A crossed-roller bearing, 60 × 76 × 8 mm, carries a robot's tilting wrist, and its outer ring must be held down in the housing against a tilting moment of up to 155 N m. From the bearing's axis and exposed face, the housing's floor lies 0.3 mm lower inside a 96 mm room and has six M3 threads on an 83 mm circle. A gear turns just above: its hub is up to 69 mm across, and beyond that its underside is 3.5 mm from the bearing's face. The room holds gear oil, and 400 robots a year need one each.

The gear leaves 3.5 mm of height, so this is a flat ring of 3 mm DC01 sheet with 0.5 mm left above it. No screw head may stand out, hence six countersunk M3 holes.

The ring's bore is 71 mm. It covers the outer bearing ring by 2.5 mm and passes the turning hub with 1 mm of play. Outside it is 95.4 mm across, which drops into the room with 0.3 mm all round and centres itself well enough for the screws.

The bearing stands 0.3 mm proud of the floor, so the ring presses on the bearing before it can touch the housing. At 155 N m the bearing pushes on the ring beside the most loaded screw with about 4 × 155 / (6 × 0.0735) = 1.4 kN. Prying at the ring's outer edge can raise that to about 2.5 kN, still within reach of a high-strength M3. Laser cutting needs no tool, and blackening is enough in oil.

The model, in CadQuery:

```python
"""J5 bearing clamp."""

import cadquery as cq

METRIC = {3: (0.5, 3.4, 6, 5.5, 2.5), 4: (0.7, 4.5, 8, 7, 3), 5: (0.8, 5.5, 10, 8.5, 4), 6: (1, 6.6, 11, 10, 5),
          8: (1.25, 9, 15, 13, 6), 10: (1.5, 11, 18, 16, 8), 12: (1.75, 13.5, 20, 18, 10), 16: (2, 17.5, 26, 24, 14)}

J5_CLAMP_SHEET = 3
WRIST_ROOM = 96
J5_BEARING = (60, 76, 8)
J5_CLAMP = (J5_BEARING[1] - 5, WRIST_ROOM - 0.6)

size = 3

clamp = (
    cq.Workplane("XY")
    .circle(J5_CLAMP[1] / 2)
    .circle(J5_CLAMP[0] / 2)
    .extrude(J5_CLAMP_SHEET)
    .faces(">Z")
    .workplane(origin=(0, 0, 0))
    .polarArray(41.5, 0, 360, 6)
    .cskHole(METRIC[size][1], 2.24 * size, 90)
)

result = clamp
```
